- Job: one of two side plates, 20 mm apart, that form a robot arm's forearm and hold two motors between them. One shape should serve both sides.
- Datum: elbow axis at (0, 0), wrist axis at (80, 0).
- Motors: 40 x 20 mm cases pass through from x = -10 to 30 and from x = 50 to 90.
- M2.5 screws at x = -14, 34, 46 and 94, each at y = ±5. They hold the motors' lugs on one side, and spacers at the outer four places on the other.
- On one side a rib on each lug, 1.2 mm wide and 4 mm long, stands against the plate from the case's end. On the other, a lead's grommet 4 mm wide must pass.
- Load: 0.85 N m of bending at the elbow, 1.32 N m if a motor stalls.
- The next motor sweeps round the wrist axis at 29 mm; stay inside that beyond the wrist.
- 4,000 a year.

With one shape for both sides, 4,000 identical flat plates a year suit laser cutting. I use 3 mm 5052-H32, painted.

The motors' windows take most of the plate. At 28 mm width a rail of 3.75 mm remains above and below each, thinning to 3.0 mm at the windows' outer corners. If one plate carries a full stall, the two rails together see 1,320 / 238 mm³ = 5.5 MPa. Each rail also bends by itself across the window: the motor's screws, 48 mm apart, bring in 1,320 / 48 = 27.5 N, half of it to each rail, which makes 13.75 N x 20.25 mm / 4.5 mm³ = 62 MPa where the rail is thinnest. Together that is 67 MPa, under half of the 160 MPa or so at which the sheet yields, so I don't need more width.

Each window has 0.25 mm of play and a notch 4.5 mm wide at both ends. On the lug side the notches clear the ribs, so that the lugs lie flat; on the other side they pass the grommet and lead. Between the two inner notches 11 mm of plate ties the rails together.

The ends run 19 mm past the axes, which gives the outer screws some edge and stays well inside the next motor's 29 mm sweep. Corners are rounded to 13 mm. There is a 3 mm hole in the middle.

CAD program (OpenSCAD, mm):

```openscad
// Forearm plate.

$fn = 96;

CLEAR = 2.9;  // M2.5 clearance hole, ISO 273 medium
PLATE = 3;
WINDOW_PLAY = 0.25;
SERVO_L = 40;
SERVO_W = 20;
SERVO_NOSE = 10;
LUG_PITCH = [48, 10];
NOTCH_W = 4.5;
NOTCH_L = 4.5;
SERVO_MID = SERVO_L / 2 - SERVO_NOSE;
LUG_HOLES = [for (i = [-1, 1], j = [-1, 1]) [SERVO_MID + i * LUG_PITCH[0] / 2, j * LUG_PITCH[1] / 2]];
FOREARM_L = 80;
PILOT_HOLE_D = 3;
FOREARM_W = 28;
FOREARM_END = 19;
FOREARM_R = 13;
FOREARM_HOLES = concat(LUG_HOLES, [for (p = LUG_HOLES) [FOREARM_L - p[0], p[1]]]);

// Passes a standard servo's case, with a notch at each end for the rib and the lead.
module servo_window(corner_r = 0.5) {
    translate([SERVO_MID, 0])
        offset(r = corner_r) offset(r = -2 * corner_r) offset(delta = corner_r) {
            square([SERVO_L + 2 * WINDOW_PLAY, SERVO_W + 2 * WINDOW_PLAY], center = true);
            square([SERVO_L + 2 * NOTCH_L, NOTCH_W], center = true);
        }
}

module rounded_rectangle(l, w, r) {
    offset(r = r) square([l - 2 * r, w - 2 * r], center = true);
}

linear_extrude(height = PLATE)
    difference() {
        translate([FOREARM_L / 2, 0])
            rounded_rectangle(FOREARM_L + 2 * FOREARM_END, FOREARM_W, FOREARM_R);
        translate([FOREARM_L / 2, 0]) circle(d = PILOT_HOLE_D);
        servo_window();
        translate([FOREARM_L, 0]) rotate(180) servo_window();
        for (p = FOREARM_HOLES)
            translate(p) circle(d = CLEAR);
    }
```
